A rover carries a cable spool under its floor and must drop it on command. The spool's holder hangs on this part, which a motor turns by 90° to let go. Two per rover, four a year.

Datum: the underside of the holder's flange, on the turning axis.

- The flange has a slot with round ends, 17.6 × 8.6 mm. Locked, the part lies across it; turned, it passes through.
- A wall of the holder stands 9 mm from the axis, facing one end of the locked part.
- Spindle: 6 mm across above the datum, 5 mm below it for 5 mm, with a 2 mm cross hole 2.5 mm down. The part goes on from below, after the holder is in place.
- Load: 21 N. Torque available: 0.6 N m.
- On locking, it must draw up a holder that hangs slightly low.
- Dust, no grease.

The part is a bar with round ends, 16 × 7 mm. That leaves 0.8 mm all round in the slot, so it lets go even if the motor stops a few degrees off. Locked, it ends 1 mm short of the holder's wall.

It is 5 mm thick, as long as the spindle's end. The top millimetre slopes in on all sides at 30° to the flat. When the bar turns to lock, this ramp slides under a low flange and lifts it. The flat left on top is about 12.5 mm long and reaches 2 mm past the slot on each side, enough for 21 N at about 2 MPa.

The 5.02 mm bore leaves only 1 mm of metal at the bar's sides, so the cross pin runs lengthwise, where there is more. It is pressed into a 1.98 mm hole. I mill the key from 303 stainless, bar, ramp and bore in one setting.

The part in FreeCAD (millimetres):

```python
"""Release key."""

import math
import FreeCAD as App
import Part
from FreeCAD import Vector

UP = Vector(0, 0, 1)
DOWN = Vector(0, 0, -1)
FORE = Vector(-1, 0, 0)
DOWEL_GRIP, BOND_LINE = 0.02, 0.02  # undersize reamer for the pressed pin; the bore's play on the spindle, which the pin alone holds
KEY_L, KEY_W, KEY_T, KEY_RAMP, KEY_RAMP_ANGLE, KEY_PIN = 16, 7, 5, 1, 30, (2, 12)  # the ramp draws the holder home
SPINDLE_END_D = 5


def reamed(d, at, along, depth):
    return Part.makeCylinder(d / 2, depth, at, along)


KEY_BORE = reamed(SPINDLE_END_D + BOND_LINE, Vector(0, 0, 0), DOWN, KEY_T)
KEY_PIN_HOLE = reamed(KEY_PIN[0] - DOWEL_GRIP, Vector(KEY_L / 2, 0, -KEY_T / 2), FORE, KEY_L)

r = KEY_W / 2
top_r = r - KEY_RAMP / math.tan(math.radians(KEY_RAMP_ANGLE))
end_x = KEY_L / 2 - r


def section(x, points):
    """Makes a face across the key at x from (y, z) points."""
    corners = [Vector(x, y, z) for y, z in points]
    return Part.Face(Part.makePolygon(corners + corners[:1]))


# straight middle
bar = section(-end_x, [
    (-r, -KEY_T), (r, -KEY_T), (r, -KEY_RAMP),
    (top_r, 0), (-top_r, 0), (-r, -KEY_RAMP),
]).extrude(Vector(2 * end_x, 0, 0))

# round ends
half = section(end_x, [(0, -KEY_T), (-r, -KEY_T), (-r, -KEY_RAMP), (-top_r, 0), (0, 0)])
end = half.revolve(Vector(end_x, 0, 0), UP, 180)
other_end = end.rotated(Vector(0, 0, 0), UP, 180)

key = bar.multiFuse([end, other_end]).removeSplitter()
key = key.cut(KEY_BORE)
key = key.cut(KEY_PIN_HOLE)

result = key
Part.show(result)
```
